Crews swap the drone's batteries from below, in gloves and without tools. This is the door that holds a battery in. Datum: belly's outside at z = 0, bay centre at x = y = 0.

- Opening in the 1.1 mm belly sheet: 46.6 wide, y = -52.5 to 53.8, with a notch 20 wide to y = -59.5.
- Above the notch a pocket 17 mm wide reaches y = -63 and z = 3.2.
- An M3 thread waits above the belly at y = 60.5, for a captive thumb screw M3 x 12, thinned to a 2.2 mm neck over the first 8 mm under its head.
- Battery: 44 x 76 mm, 285 g, centred on y = -14, underside z = -2. Foam strips under it press it home.
- Its 4.5 mm leads run beneath it at z = -4.5, and rise to their plug from y = 29. The plug too dips below the belly, as far as y = 45.6.

Rotor suction draws 2 l/s of cooling air in here. A hard landing loads it with 50 N, and the ground comes to z = -15. Two per craft: 100 a year.

The leads need depth under the battery, so the door is a shallow tub. It is printed flat in PA12 powder.

Its floor lies 7 mm below the belly. That clears the leads and gives the foam strips 5 mm to work in. Walls are 1.3 mm and the floor 1.8 mm. Ten slots of 42 x 3 mm let the air in, about 1,240 mm² before the foam covers some of it. The underside is at z = -8.8, well off the ground.

A 1.5 mm flange laps the opening's edge. At one end a tongue 16 mm wide slides in over the belly sheet, with a bevelled tip to find the pocket. A powder print can be off by 0.3 mm, so with only 0.1 mm of play over the sheet the tongue could jam or not go in at all. Its underside is therefore at z = 1.4, which leaves 0.3 mm free below it and 0.3 mm above. At the other end a boss 7.2 mm deep takes the thumb screw. The boss has a seat for a short threaded insert: the screw is run through it once, and its thin neck then leaves it captive.

The part in CadQuery (millimetres):

```python
"""Hatch. A slotted tub that lets the cooling air in and gives the pack's leads room; z = 0 lies on the belly's outside.
Its tongue slides in over the belly; the thumb screw is run through the insert in the boss, and stays behind it."""

import cadquery as cq

LOWER_T = 1.1
BELLY_Z = 29
CLEAR_M3 = 3.4
INSERT_D = 4
PACK_L = 76
PACK_ENDS = (8, 6)
PACK_Y = -14
BAY_W = 46.6
BAY_X = (-BAY_W / 2, BAY_W / 2)
AIR_Y = (PACK_Y - PACK_L / 2 + PACK_ENDS[0], PACK_Y + PACK_L / 2 - PACK_ENDS[1])
HATCH_T = 1.5
HATCH_BOSS = 7.2
KEEPER_L = 3
HATCH_SCREW_Y = 60.5
TONGUE = (16, 3, 1.5)
TONGUE_Y, TUB_Y, TUB_Z, TUB_FLOOR, TUB_WALL = -59.5, (-56, 47), 22, 1.8, 1.3
VENTS = 10
VENT = (42, 3)
VENT_PITCH = 6


def span(xs, ys, amount, radius=0):
    """A block between two pairs of limits, extruded from z = 0."""
    block = (
        cq.Workplane("XY")
        .center(sum(xs) / 2, sum(ys) / 2)
        .rect(abs(xs[1] - xs[0]), abs(ys[1] - ys[0]))
        .extrude(amount)
    )
    return block.edges("|Z").fillet(radius) if radius else block


def both(half):
    return -half, half


(width, reach, thick), floor, root = TONGUE, TUB_Z - BELLY_Z, TONGUE_Y + 0.5

plate = span(both(BAY_X[1] + 2.6), (TONGUE_Y - 3, HATCH_SCREW_Y + 6), -HATCH_T, 6)
tub = (
    span(both(BAY_X[1] + TUB_WALL), (TUB_Y[0] - TUB_WALL, TUB_Y[1] + TUB_WALL), floor - TUB_FLOOR, 3)
    .faces("<Z")
    .edges()
    .chamfer(0.8)
)
rib = span(both(1.5), (TUB_Y[1], HATCH_SCREW_Y), -HATCH_BOSS)
boss = cq.Workplane("XY", origin=(0, HATCH_SCREW_Y, 0)).circle(4.5).extrude(-HATCH_BOSS)
pocket = span(BAY_X, TUB_Y, floor, 3 - TUB_WALL)
vents = (
    cq.Workplane("XY", origin=(0, sum(AIR_Y) / 2, floor))
    .rarray(1, VENT_PITCH, 1, VENTS)
    .slot2D(*VENT)
    .extrude(-TUB_FLOOR)
)

under, tip = LOWER_T + 0.3, TONGUE_Y - reach  # play over the sheet, as a powder print can be off by 0.3
tongue = (
    cq.Workplane("YZ")
    .polyline([
        (TUB_Y[0], 0),
        (TUB_Y[0], under + thick),
        (tip, under + thick),
        (tip, under + 0.5),
        (tip + 1, under),
        (root, under),
        (root, 0),
    ])
    .close()
    .extrude(width / 2, both=True)
)

screw_hole = cq.Workplane("XY", origin=(0, HATCH_SCREW_Y, 0)).circle(CLEAR_M3 / 2).extrude(-HATCH_BOSS)
keeper_hole = (
    cq.Workplane("XY", origin=(0, HATCH_SCREW_Y, -HATCH_BOSS))
    .circle(INSERT_D / 2)
    .extrude(KEEPER_L + 0.5)
)

result = (
    plate.union(tub)
    .union(rib)
    .union(boss)
    .cut(pocket)
    .cut(vents)
    .union(tongue)
    .cut(screw_hole)
    .cut(keeper_hole)
)
```
